A bracket that holds a tipping cooking head needs a base on a wet worktop. Measure from the bracket's outer face and from the middle of its length.

The upright plate is 5 mm thick and 150 mm long. Two ribs, 3 mm thick, run 44 mm inward from it, 35 mm either side of the middle. Four M6 studs rise from the worktop at 18 and 48 mm in from the outer face, 63 mm either side of the middle. A serving pan stands next to it, so the base may reach no more than 70 mm inward. A hard pull on the head's handle brings a 126 N m couple along the bracket's length. 600 are wanted each year.

The couple decides the thickness. Across the 126 mm between stud rows it pulls 1,000 N on one pair, 500 N per stud. From the studs to the nearest rib is 26.5 mm, so the plate bends with 26.5 N m over its 62 mm width. At 5 mm thick that is 103 MPa. At 3 mm it would be about 285 MPa, beyond the 205 MPa or so at which 304 yields.

The plate is 62 × 150 mm. It matches the upright's length and ends 14 mm beyond the inner studs, clear of the pan. The holes are 7 mm, which gives M6 studs 1 mm of play to absorb weld distortion. It is a flat laser-cut piece of 304, with its corners rounded 1.5 mm.

CAD program (CadQuery, mm):

```python
"""Bracket foot right. x runs outward from the cooking head's middle, and the bracket's outer face lies at x = 237; y = 0 is the middle of its length, z = 0 the worktop."""

import cadquery as cq

PLATE_Z = 232
PLATE_T = 5
PLATE_OUT = PLATE_Z + PLATE_T
STAND_L, STAND_W, STAND_BOLT_XS, STAND_BOLT_Y = 150, 62, (189, 219), 63
SIDES = (-1, 1)

foot = (
    cq.Workplane("XY")
    .center(PLATE_OUT - STAND_W / 2, 0)
    .rect(STAND_W, STAND_L)
    .extrude(PLATE_T)
    .edges("|Z")
    .fillet(1.5)
)
bolt_holes = (
    cq.Workplane("XY")
    .pushPoints([(x, j * STAND_BOLT_Y) for x in STAND_BOLT_XS for j in SIDES])
    .circle(3.5)
    .extrude(PLATE_T)
)

result = foot.cut(bolt_holes)
```
